Before a fan motor's core is wound, its front end and the front half of its slots must be covered, so that 0.35 mm enamelled wire, 70 turns on each of four teeth, never touches a steel edge or slides off. Taking the core's front face as datum and its axis as centre, the core is 8 mm long and 40 mm across; its teeth are 5 mm wide, its slots run from 9 to 17.3 mm radius with 1.3 mm corners and open outward through 2.2 mm mouths, and another cover fills the slots from the far end up to mid-length. An 11.4 mm tube passes through the middle, turning parts come down to 4.3 mm above the datum, the material must be UL 94 V-0, and 100,000 are needed a year.

The cover has to follow the slots closely, so it is moulded, in PBT-GF30 V0, with all walls along the axis and no undercuts.

A 0.9 mm plate lies on the core's face. From it, liners 0.9 mm thick reach 3.8 mm into the slots with 0.1 mm of play. They stop 0.2 mm short of mid-length, so that two covers can't meet and hold each other off the core; the wires bridge the small gap lengthwise.

Walls 2.5 mm high keep the turns in place: a round collar near the tube, and a guard 12 mm wide at the outer end of each tooth. The total of 3.4 mm stays 0.9 mm below the turning parts. The liners are cut away at the slot mouths, so the winder's wire can enter. The collar's 13.7 mm bore clears the tube.

The part in CadQuery (millimetres):

```python
"""Upper insulator. Covers the core's front end and lines the front half of its slots. The core's front face is at z = 0."""

from math import cos, radians, sin, sqrt, tan
import cadquery as cq

DRAFT_ANGLE = 0.6
POLES = 4
YOKE_R = 9
SHOE_R = 17.3
TOOTH_W = 5
SLOT_MOUTH = 2.2
SLOT_CORNER = 1.3
INSULATOR_R, LINER_T, LINER_L, LINER_PLAY = 17.8, 0.9, 3.8, 0.1
COLLAR_BORE, COLLAR_T, GUARD_H, GUARD_W = 13.7, 1.2, 2.5, 12


def polar(r, angle):
    return r * cos(radians(angle)), r * sin(radians(angle))


def slot(inset, z=0):
    """The outline of one winding slot at height z, narrowed by inset all round."""
    inner, outer, side = YOKE_R + inset, SHOE_R - inset, TOOTH_W / 2 + inset
    x_inner, x_outer = sqrt(inner**2 - side**2), sqrt(outer**2 - side**2)
    wire = (
        cq.Workplane("XY", origin=(0, 0, z))
        .moveTo(x_inner, side)
        .lineTo(x_outer, side)
        .threePointArc(polar(outer, 45), (side, x_outer))
        .lineTo(side, x_inner)
        .threePointArc(polar(inner, 45), (x_inner, side))
        .close()
        .val()
    )
    return wire.fillet2D(SLOT_CORNER - inset, wire.Vertices())


def around(shape):
    """One copy of shape for each pole."""
    return (
        cq.Workplane("XY")
        .polarArray(0, 0, 360, POLES)
        .eachpoint(lambda loc: shape.moved(loc))
    )


bore, guard = COLLAR_BORE / 2, SHOE_R - LINER_PLAY - LINER_T
liner_draft = LINER_L * tan(radians(DRAFT_ANGLE))
mouth_draft = (LINER_T + LINER_L) * tan(radians(DRAFT_ANGLE))
collar_draft = GUARD_H * tan(radians(DRAFT_ANGLE))

# Slot liners, with walls that thin towards their ends
liner = cq.Solid.makeLoft(
    [slot(LINER_PLAY), slot(LINER_PLAY + liner_draft, -LINER_L)], True
)
pocket = cq.Solid.makeLoft(
    [slot(LINER_PLAY + LINER_T), slot(LINER_PLAY + LINER_T - liner_draft, -LINER_L)], True
)
window = cq.Workplane("XY").add(slot(LINER_PLAY + LINER_T)).toPending().extrude(LINER_T)

# Slot mouths
mouth = (
    cq.Workplane("XY", origin=(SHOE_R, 0, LINER_T))
    .rect(4, SLOT_MOUTH + 1)
    .workplane(offset=-LINER_T - LINER_L)
    .rect(4 + 2 * mouth_draft, SLOT_MOUTH + 1 + 2 * mouth_draft)
    .loft(ruled=True)
    .rotate((0, 0, 0), (0, 0, 1), 45)
)

# Winding guards
x_guard = sqrt(guard**2 - (GUARD_W / 2) ** 2)
x_rim = sqrt(INSULATOR_R**2 - (GUARD_W / 2) ** 2)
winding_guard = (
    cq.Workplane("XY", origin=(0, 0, LINER_T))
    .moveTo(x_guard, -GUARD_W / 2)
    .lineTo(x_rim, -GUARD_W / 2)
    .threePointArc((INSULATOR_R, 0), (x_rim, GUARD_W / 2))
    .lineTo(x_guard, GUARD_W / 2)
    .threePointArc((guard, 0), (x_guard, -GUARD_W / 2))
    .close()
    .extrude(GUARD_H, taper=DRAFT_ANGLE)
)

# Collar
collar = (
    cq.Workplane("XZ")
    .polyline(
        [
            (bore, LINER_T),
            (bore + COLLAR_T, LINER_T),
            (bore + COLLAR_T - collar_draft, LINER_T + GUARD_H),
            (bore + collar_draft, LINER_T + GUARD_H),
        ]
    )
    .close()
    .revolve(360, (0, 0), (0, 1))
)

result = (
    cq.Workplane("XY")
    .circle(INSULATOR_R)
    .circle(bore)
    .extrude(LINER_T)
    .union(around(liner))
    .cut(around(pocket))
    .cut(around(window.val()))
    .cut(around(mouth.val()))
    .union(around(winding_guard.val()))
    .union(collar)
)
```
